We need the body tube of a small air cylinder, 10,000 a year over several strokes; this one has 40 mm. Take the bore axis as datum, y toward the ports.

- A 12 mm piston, 7.2 mm long, runs inside. Its seal lips measure 12.5 mm free, and its magnet is read through the wall.
- End cushions reach 3.4 mm in from each end face.
- Each cover enters with a 14.74 mm pilot, 1.8 mm long, and a 12.3 mm nose that ends at 2.5 mm and carries a 12 x 1 O-ring.
- M6 cover screws at (-8, 8) and (8, -8) reach 17.8 mm deep, the first 6.8 mm plain. Their counterbores in the covers are 9 mm.
- A 2 x 6 dowel at (-2, 11) stands 2 mm out at each end.
- 4 mm guide rods pass freely at (8, 8) and (-8, -8).
- T-slot switches, 8 mm series, go left, right and below, in slots that run on through the covers.

Pressure is 10 bar, tested at 15. Width is at most 32 mm.

Slots, bore and four long holes all run the full length, so I extrude the section in 6063-T6 and saw it to each stroke. Aluminium also lets the magnet through. Length is 40 + 7.2 + 2 × 3.4 = 54 mm.

The section is 27.5 mm square. Slot floors lie 8.4 mm from the axis, 2.4 mm outside the bore. The slots shift 0.6 mm toward the guide holes, which keeps about 0.9 mm beside the covers' counterbores.

Both ends get a 14.8 mm register, 2.6 mm deep. With the 1.8 mm pilot in it, 0.8 mm is left for the O-ring, a 20% squeeze. A cone from 12.6 mm leads in the seal lips. The M6 thread starts 8 mm down, below the screws' plain part.

The thinnest wall round the pressure is 0.7 mm, at the screw holes: 1 × 7.4 / 0.7 = 11 MPa at 10 bar. The bore is honed, and the whole barrel anodised against wear.

The model, in CadQuery:

```python
"""Barrel."""

import math
import cadquery as cq

BORE = 12
STROKE = 40
SIDE = 27.5
BARREL_L = STROKE + 14
PATTERN = 16  # square of the four corner holes
GUIDE_SPOTS = [(PATTERN / 2, PATTERN / 2), (-PATTERN / 2, -PATTERN / 2)]
SCREW_SPOTS = [(-PATTERN / 2, PATTERN / 2), (PATTERN / 2, -PATTERN / 2)]
EDGE = 0.2  # broken edges
LEAD = 0.3  # lead-in of seats and rods
DRILL_POINT = 118
COARSE = {2.5: 0.45, 3: 0.5, 4: 0.7, 5: 0.8, 6: 1}  # ISO metric pitches
FLANK_R = 14  # the sides curve in toward top and bottom
FLANK_STRAIGHT = 14
CORNER_R = 1
SLOT_MOUTH = 5.2  # T-slot for 8 mm series proximity switches
SLOT_W = 6.5
SLOT_FLOOR = 8.4  # from the axis
SLOT_LIP = 11.75  # underside of the lips, from the axis
SLOT_R, SLOT_EDGE_R = 0.5, 0.5  # its corners, and the edges of its mouth, which a lead may lie on
SLOT_SHIFT = 0.6  # toward the guide hole, away from the screw's counterbore
SLOTS = [(0, SLOT_SHIFT), (180, SLOT_SHIFT), (270, -SLOT_SHIFT)]  # direction, shift
CHANNEL_D = 6  # the guide rods pass freely through these
TIE_D = 6  # M6 for the cover screws
TIE_HOLE_D = 6.4  # ISO 273 fine
TIE_CLEAR_L, TIE_DEPTH = 8, 20  # room for the plain part of a screw's shank, and the end of the thread
REGISTER_D, REGISTER_L = 14.8, 2.6  # centres a cover; the O-ring seals on its floor
MOUTH_D, MOUTH_ANGLE = 12.6, 30  # leads in the piston's lips
MOUTH_L = (MOUTH_D - BORE) / 2 / math.tan(math.radians(MOUTH_ANGLE))
DOWEL_D, DOWEL_L, DOWEL_OUT = 2, 6, 2  # ISO 2338 m6, pressed into the barrel; it clocks a cover, which fits one way only
DOWEL_SPOT = (-2, 11)
DOWEL_DRILL_D, DOWEL_DRILL_L = 1.8, 5  # ahead of the reamer
SEAT_LEAD_ANGLE = 30


def blank(side, length):
    """A square bar with flat top and bottom, whose sides curve in toward them."""
    x, y = side / 2, FLANK_STRAIGHT / 2
    flat = x - FLANK_R + math.sqrt(FLANK_R**2 - (x - y) ** 2)
    return (
        cq.Workplane("XY")
        .moveTo(-flat, x)
        .lineTo(flat, x)
        .radiusArc((x, y), FLANK_R)
        .lineTo(x, -y)
        .radiusArc((flat, -x), FLANK_R)
        .lineTo(-flat, -x)
        .radiusArc((-x, -y), FLANK_R)
        .lineTo(-x, y)
        .radiusArc((-flat, x), FLANK_R)
        .close()
        .extrude(length)
        .edges("|Z")
        .filter(lambda e: abs(e.Center().y) > y + 1)
        .fillet(CORNER_R)
    )


def slot(side, length):
    """A sensor slot that opens toward +x, with the rounding of its mouth."""
    outward = (False, True, False)
    groove = (
        cq.Workplane("XY", origin=(SLOT_FLOOR, 0, 0))
        .box(SLOT_LIP - SLOT_FLOOR, SLOT_W, length, centered=outward)
        .edges("|Z")
        .fillet(SLOT_R)
    )
    mouth = cq.Workplane("XY", origin=(SLOT_FLOOR + SLOT_R, 0, 0)).box(
        side / 2 - SLOT_FLOOR, SLOT_MOUTH, length, centered=outward
    )
    outside = cq.Workplane("XY", origin=(side / 2, 0, 0)).box(SLOT_W, SLOT_W, length, centered=outward)
    return (
        groove.union(mouth)
        .union(outside)
        .edges("|Z")
        .filter(lambda e: abs(e.Center().x - side / 2) < EDGE and abs(e.Center().y) < SLOT_W / 2 - EDGE)
        .fillet(SLOT_EDGE_R)
    )


def tap_drill(d):
    return round(d - COARSE[d], 2)


def point_length(d):
    return d / 2 / math.tan(math.radians(DRILL_POINT / 2))


def turned(points):
    """A round piece about the z axis, from its half section: (radius, z)."""
    return cq.Workplane("XZ").polyline(points).close().revolve(360, (0, 0, 0), (0, 1, 0))


barrel = blank(SIDE, BARREL_L)

sensor_slot = slot(SIDE, BARREL_L)
for angle, shift in SLOTS:
    barrel = barrel.cut(sensor_slot.translate((0, shift, 0)).rotate((0, 0, 0), (0, 0, 1), angle))

barrel = barrel.cut(
    cq.Workplane("XY")
    .circle(BORE / 2)  # honed to Ra 0.4 or finer
    .pushPoints(GUIDE_SPOTS)
    .circle(CHANNEL_D / 2)
    .pushPoints(SCREW_SPOTS)
    .circle(tap_drill(TIE_D) / 2)
    .extrude(BARREL_L)
)

# what is cut into each end, down from z = 0
register = turned(
    [
        (0, 0),
        (REGISTER_D / 2 + LEAD * math.tan(math.radians(SEAT_LEAD_ANGLE)), 0),
        (REGISTER_D / 2, -LEAD),
        (REGISTER_D / 2, -REGISTER_L),
        (MOUTH_D / 2, -REGISTER_L),
        (BORE / 2, -REGISTER_L - MOUTH_L),
        (0, -REGISTER_L - MOUTH_L),
    ]
)
tie_hole = turned(
    [
        (0, 0),
        (TIE_HOLE_D / 2 + EDGE / 2, 0),
        (TIE_HOLE_D / 2, -EDGE / 2),
        (TIE_HOLE_D / 2, -TIE_CLEAR_L),
        (TIE_D / 2, -TIE_CLEAR_L - point_length(TIE_HOLE_D - TIE_D)),
        (TIE_D / 2, -TIE_DEPTH),
        (0, -TIE_DEPTH),
    ]
)
dowel_hole = turned(
    [
        (0, 0),
        (DOWEL_D / 2 + LEAD, 0),
        (DOWEL_D / 2, -LEAD),
        (DOWEL_D / 2, -(DOWEL_L - DOWEL_OUT)),
        (DOWEL_DRILL_D / 2, -(DOWEL_L - DOWEL_OUT)),
        (DOWEL_DRILL_D / 2, -DOWEL_DRILL_L),
        (0, -DOWEL_DRILL_L - point_length(DOWEL_DRILL_D)),
    ]
)

cuts = [register, dowel_hole.translate((*DOWEL_SPOT, 0))]
cuts += [tie_hole.translate((x, y, 0)) for x, y in SCREW_SPOTS]
for tool in cuts:
    barrel = barrel.cut(tool.translate((0, 0, BARREL_L))).cut(tool.mirror("XY"))

result = barrel
```
